- Purpose: the upper end of a satellite's instrument bay, where it bolts gas-tight to the hull above.
- Datum: the joint face, height 0.
- Above it lies a flat ring, 746 to 880 mm across and 18 mm thick, without seal grooves. It has 36 holes of 9 mm, 384 mm from the axis, at 5° and every 10° from there, and two pin holes of 10 mm at 10° and 170°.
- Below it, at -33 mm, the bay's wall begins: 830 mm outside, 2.28 mm thick.
- Bolts can only be reached from inside the hull.
- Cables and pipes need a 700 mm opening.
- Load: 1.2 bar inside, vacuum outside, and a 16 kN pull from the bay at launch.
- The hull must go on one way only.
- Yearly need: four.

With the bolts inside and the wall outside them, the joint tries to open at its outer edge. Gas and launch pull with 80 kN, or 2.2 kN a bolt. Tilting about the inner edge multiplies that by 41 / 11, to 8.3 kN, which an M8 bolt in 17 mm of thread can hold.

Both seals lie outside the bolts, at radii of 398 and 412 mm, so the threads may run right through without leaking. Each groove is 5.4 x 3.1 mm for a 4 mm cord.

An extruded 6061-T6 section is rolled into the ring. Cutting it from plate would waste the whole middle. A 6 mm web reaches down 15 mm from the flange and keeps the weld away from the sealing face. That face is still cut, grooved and drilled only after welding. The pins at 10° and 170° are not opposite each other, so the hull fits one way.

CAD program (build123d, mm):

```python
"""Neck ring."""

from build123d import *

X = Vector(1, 0, 0)
Z = Vector(0, 0, 1)
CUT = Mode.SUBTRACT
ON_FLOOR = (Align.CENTER, Align.CENTER, Align.MIN)
TIGHT = 0.02  # holes are reamed so much under a dowel that is pressed in, and over one that slides
SEAL_WIDTH = 5.4
SEAL_DEPTH = 3.1
NECK_RING = [(373, 0), (373, -18), (411, -18), (411, -33), (417, -33), (417, -18), (421, -18), (421, 0)]
NECK_BOLTS = (384, 36, 5)
NECK_SEALS = (398, 412)
NECK_DOWELS = (10, 170)


def way(azimuth):
    return X.rotate(Axis.Z, azimuth)


def ring_of(radius, count, start=0.0):
    return [way(start + 360 * k / count) * radius for k in range(count)]


def frame(origin, z_dir, x_dir=None):
    return Plane(origin=origin, x_dir=x_dir, z_dir=z_dir).location


def broken(points):
    """The outline with its chamfers cut."""
    out = []
    for before, here, after in zip([points[-1], *points], points, [*points[1:], points[0]]):
        corner = Vector(here[:2])
        out += [corner + (Vector(p[:2]) - corner).normalized() * here[2] for p in (before, after)] if len(here) > 2 else [corner]
    return [(p.X, p.Y) for p in out]


def section_of(points, plane=Plane.XZ):
    with BuildSketch(plane) as sketch:
        with BuildLine():
            Polyline(*broken(points), close=True)
        make_face()
    return sketch.sketch


def holes(d, spots, depth, into=-Z):
    with Locations(*(frame(spot, into) for spot in spots)):
        Cylinder(d / 2, depth, align=ON_FLOOR, mode=CUT)


def seal_groove(radius, z=0.0):
    """In a face at the height z."""
    revolve(section_of([(radius + a * SEAL_WIDTH / 2, z + b * SEAL_DEPTH) for a, b in ((-1, -1), (1, -1), (1, 1), (-1, 1))]), Axis.Z, mode=CUT)


outline = NECK_RING
toward = -Z
bolts = NECK_BOLTS
bolt_hole = 8
dowels = NECK_DOWELS
seals = NECK_SEALS

with BuildPart() as part:
    revolve(section_of(outline), Axis.Z)
    for radius in seals:
        seal_groove(radius)
    holes(bolt_hole, ring_of(*bolts), 30, toward)
    holes(10 + TIGHT * toward.Z, [way(at) * bolts[0] for at in dowels], 30, toward)

result = part.part
```
